A solar cell stringer stretches four soft copper ribbons, 1.0 x 0.2 mm and wet with flux, against a clamp whose fixed lower jaw is needed 200 times a year. With x along the ribbons and z up from the downstream clamping face, the ribbons lie at y = ±19.5 and ±58.5 mm; the upper jaw presses on them with 295 N and has a step that lowers the upstream side by 0.3 mm over 1 mm at x = 0, to form the ribbons where they cross the 2 mm gap between two cells. The lower jaw stands on a sill at z = -16 mm, in a window 206 mm wide with 6.5 mm corner radii, meets two 8 mm guide pillars at x = 0, y = ±88 mm, and must hold a total ribbon pull of 64 N.

The jaw must hold 64 N by friction and form a small step in the same stroke. Two faces pressed with 295 N need a friction coefficient of 64/(2 x 295) = 0.11, before the step adds any hold.

It is milled from O1 tool steel. The rib that touches the ribbons is hardened against wear, then its stepped face is ground, because an error of 0.1 mm would be half a ribbon's thickness. The ramp is 1 mm long, so the bend fits between two cells.

The base is 24 x 192 x 8 mm. It leaves 7 mm at each end of the window and so clears the corner radii. Its two holes are reamed to 7.98 mm and grip the pillars, which locate and hold the jaw without screws. The rib is 20 mm wide and 162 mm long: it covers all four ribbons and stops 3 mm short of each pillar.

The model, in OpenSCAD:

```openscad
// Lower clamp jaw.

$fn = 96;

N7 = -0.02;
PORTAL_WINDOW = [-16, 65];
TOOL_T = 24;
TOOL_WIDTH = 192;
TOOL_EDGE = 162;
TOOL_SHOULDER = -8;
PILLAR_Y = 88;
PILLAR_D = 8;
DIE_STEP = 0.3;
PILLAR_SEAT = PILLAR_D + N7;
eps = 0.01;

// face: its working edge, as [x, z] from right to left.
module anvil(face) {
    bottom = PORTAL_WINDOW[0];
    height = TOOL_SHOULDER - bottom;
    root = TOOL_SHOULDER - eps;

    difference() {
        union() {
            translate([-TOOL_T / 2, -TOOL_WIDTH / 2, bottom])
                cube([TOOL_T, TOOL_WIDTH, height]);
            rotate([90, 0, 0])
                linear_extrude(height = TOOL_EDGE, center = true)
                    polygon(concat(
                        [[face[len(face) - 1][0], root], [face[0][0], root]],
                        face
                    ));
        }
        for (s = [1, -1])
            translate([0, s * PILLAR_Y, bottom - eps])
                cylinder(d = PILLAR_SEAT, h = height + 2 * eps);
    }
}

function die_face(lift) = [
    [10, lift],
    [0.5, lift],
    [-0.5, lift - DIE_STEP],
    [-10, lift - DIE_STEP]
];

// Holds the ribbon for stretching and cutting, and steps it where it crosses between two cells.
// The puller stretches the new end before it draws it out, while the step is still shut in the die
anvil(die_face(0));
```
